- Job: lock a drone arm's fold joint straight, by hand, and slide away to free it.
- Datum: u along the arm, from the hinge bolt outward.
- Fork: thread M48 x 1.5 from u = -25.5 to -17.5. Behind it are an O-ring 45 x 2 in a 45.2 mm groove, a 48.3 mm land from u = -30 to -28, and a 52 mm flange.
- Collar to be drawn inward: 45.2 mm across, u = 15 to 18. The hinge bolt's ends, at u = 0, reach 44.9 mm across.
- Outer tube: 40 mm, with screw heads 0.3 mm proud.
- Unlocked, the sleeve must park between u = 28 and u = 207.
- Load: up to 42 N m of bending across the joint.
- Wet, gritty, turned with bare or gloved hands at each flight day. 1,200 a year.

Everything it touches is round, so the sleeve is turned from 6061-T6 tube, 52 mm outside to match the flange and 50 mm long. Hard anodising protects the thread and the sliding bore from grit.

At the outer end a 3 mm lip with a 41.5 mm bore hooks behind the collar, yet clears the tube and its screw heads. The main bore is 45.5 mm, which passes collar and bolt. A 20 degree cone leads it over the collar.

The mouth is 48.6 mm and squeezes the O-ring by 15%, so the sleeve doesn't back off freely.

Eighteen flutes, 0.7 mm deep, give grip. They leave 1.2 mm of wall at the thread's relief. Even if the sleeve carried all 42 N m there, the stress would be about 19 MPa.

The part in build123d (millimetres):

```python
"""Lock sleeve. x runs outward along the arm from the sleeve's mouth, which lies at u = -29 when locked."""

import math
from build123d import *

LEAD_IN = 0.5
LOCK_THREAD = 48
RELIEF_W = 2.5
BUTT_U, COLLAR_T = 15, 3
SLEEVE_D, SLEEVE_L, SLEEVE_U = 52, 50, -29
SLEEVE_BORE, SLEEVE_LIP_D, SLEEVE_THREAD = 45.5, 41.5, (3.5, 14)
SLEEVE_MOUTH_D, SLEEVE_CONE = 48.6, 20  # the mouth squeezes the O-ring 15%, and cones lead the sleeve over the collar
FLUTES, FLUTE_D, FLUTE_DEPTH, FLUTE_L = 18, 10, 0.7, 40
HIGH = (Align.CENTER, Align.CENTER, Align.MAX)
CUT = Mode.SUBTRACT


def tan(degrees):
    return math.tan(math.radians(degrees))


def outline(corners, plane=Plane.XY, inset=0):
    """A face through corners (x, y) or (x, y, radius)."""
    with BuildSketch() as sketch:
        with BuildLine():
            Polyline(*[c[:2] for c in corners], close=True)
        make_face()
        for x, y, *radius in corners:
            if any(radius):
                fillet(sketch.vertices().sort_by_distance((x, y, 0))[0], radius[0])
        if inset:
            offset(amount=-inset, kind=Kind.INTERSECTION)
    face = sketch.face()
    return plane * (face if face.normal_at().Z > 0 else -face)


def about_x(profile):
    """The half section (radius, x) of a round piece that lies along x."""
    return outline([(x, r, *edge) for r, x, *edge in profile])


COLLAR_U = BUTT_U + COLLAR_T
SLEEVE_LIP = COLLAR_U - SLEEVE_U
SLEEVE_OUTSIDE = [(SLEEVE_D / 2 - LEAD_IN, 0), (SLEEVE_D / 2, LEAD_IN), (SLEEVE_D / 2, SLEEVE_L - 1), (SLEEVE_D / 2 - 1, SLEEVE_L)]
SLEEVE_RELIEF_R, SLEEVE_RELIEF_END = LOCK_THREAD / 2 + 0.1, SLEEVE_THREAD[1] + RELIEF_W
SLEEVE_MOUTH = [(SLEEVE_MOUTH_D / 2 + LEAD_IN, 0), (SLEEVE_MOUTH_D / 2, 1), (SLEEVE_MOUTH_D / 2, SLEEVE_THREAD[0])]
SLEEVE_CONE_R = LOCK_THREAD / 2 - 0.8
SLEEVE_THROAT = [(SLEEVE_CONE_R, SLEEVE_RELIEF_END), (SLEEVE_BORE / 2, SLEEVE_RELIEF_END + (SLEEVE_CONE_R - SLEEVE_BORE / 2) / tan(SLEEVE_CONE)),
                 (SLEEVE_BORE / 2, SLEEVE_LIP), (SLEEVE_LIP_D / 2, SLEEVE_LIP)]
FLUTE_CIRCLE = (SLEEVE_D + FLUTE_D) / 2 - FLUTE_DEPTH

start, end = SLEEVE_THREAD
inside = [*SLEEVE_MOUTH, (LOCK_THREAD / 2, start), (LOCK_THREAD / 2, end), (SLEEVE_RELIEF_R, end), (SLEEVE_RELIEF_R, SLEEVE_RELIEF_END), *SLEEVE_THROAT, (SLEEVE_LIP_D / 2, SLEEVE_L)]
with BuildPart() as sleeve:
    revolve(about_x([*SLEEVE_OUTSIDE, *inside[::-1]]), Axis.X)
    with Locations(Plane.YZ.offset(SLEEVE_L)), PolarLocations(FLUTE_CIRCLE, FLUTES):
        Cylinder(FLUTE_D / 2, FLUTE_L, align=HIGH, mode=CUT)

result = sleeve.part
```
